- Two of these a year, one for each end of a rubber-covered roller that draws foam balls into a robot.
- Each centres a PVC tube on a 14 mm shaft and passes the drive from shaft to tube.
- Datum: the tube's end face, on the shaft's axis.
- Tube: 60.3 mm outside, 3.9 mm wall.
- The shaft has a 4 mm cross hole for a spring pin, 28 mm long, 10 mm outside the tube's end.
- A bearing block begins 40 mm outside the tube's end.
- Load: up to 6 N m when the motor stalls, possibly all through one end. Speed is 700 rpm.
- Keep it light; the roller is not taken apart in service.

Tube and shaft must run true to each other, so this is a turned piece, in 6061-T6. A 52.2 mm spigot enters the 52.5 mm bore by 16 mm and leaves a thin gap for glue. The joint has about 2,600 mm² of area, so 6 N m shears the glue by only 0.09 MPa.

A 3 mm flange, 60 mm across, stops against the tube's end. Outside it a 28 mm hub matches the pin's length and ends at 16 mm, well short of the bearing block. With all 6 N m on one pin, the hub's walls see about 10 MPa under it.

The spigot needs little metal, so it is bored out to 44.2 mm. That leaves a 4 mm ring and a 5 mm web round the 14.1 mm shaft bore. The pin hole is drilled across the hub in a jig.

The model, in FreeCAD:

```python
"""Roller plug. The tube ends at z = 0."""

import FreeCAD as App
import Part
from FreeCAD import Vector

BREAK = 0.5  # lead-in chamfer
PULLEY_HUB_D = 28
PIN_D = 4
SHAFT_D = 14
ROLLER_OD = 60.3
ROLLER_WALL = 3.9
PLUG_IN = 16
PLUG_PIN = 10
X = Vector(1, 0, 0)


def barrel(*steps):
    """Round steps (diameter, from, to) along z."""
    parts = [Part.makeCylinder(d / 2, high - low, Vector(0, 0, low)) for d, low, high in steps]
    return parts[0].multiFuse(parts[1:]).removeSplitter()


def rims(piece, *rounds):
    """The round edges (diameter, z) of a piece, for its chamfers."""
    return [
        e for e in piece.Edges
        if isinstance(e.Curve, Part.Circle)
        and any(abs(e.Curve.Radius - d / 2) < 0.002 and abs(e.Curve.Center.z - z) < 0.002 for d, z in rounds)
    ]


inside = ROLLER_OD - 2 * ROLLER_WALL - 0.3
piece = barrel((inside, -PLUG_IN, 0), (ROLLER_OD - 0.3, 0, 3), (PULLEY_HUB_D, 3, PLUG_PIN + 6))
piece = piece.cut(Part.makeCylinder((SHAFT_D + 0.1) / 2, PLUG_IN + PLUG_PIN + 6, Vector(0, 0, -PLUG_IN)))
piece = piece.cut(Part.makeCylinder((inside - 8) / 2, PLUG_IN - 2, Vector(0, 0, -PLUG_IN)))
piece = piece.makeChamfer(
    BREAK,
    rims(piece, (inside, -PLUG_IN), (PULLEY_HUB_D, PLUG_PIN + 6), (SHAFT_D + 0.1, PLUG_PIN + 6)),
)
# pin hole across the hub
piece = piece.cut(Part.makeCylinder(PIN_D / 2, PULLEY_HUB_D + 2, Vector(-PULLEY_HUB_D / 2 - 1, 0, PLUG_PIN), X))

result = piece
Part.show(result)
```
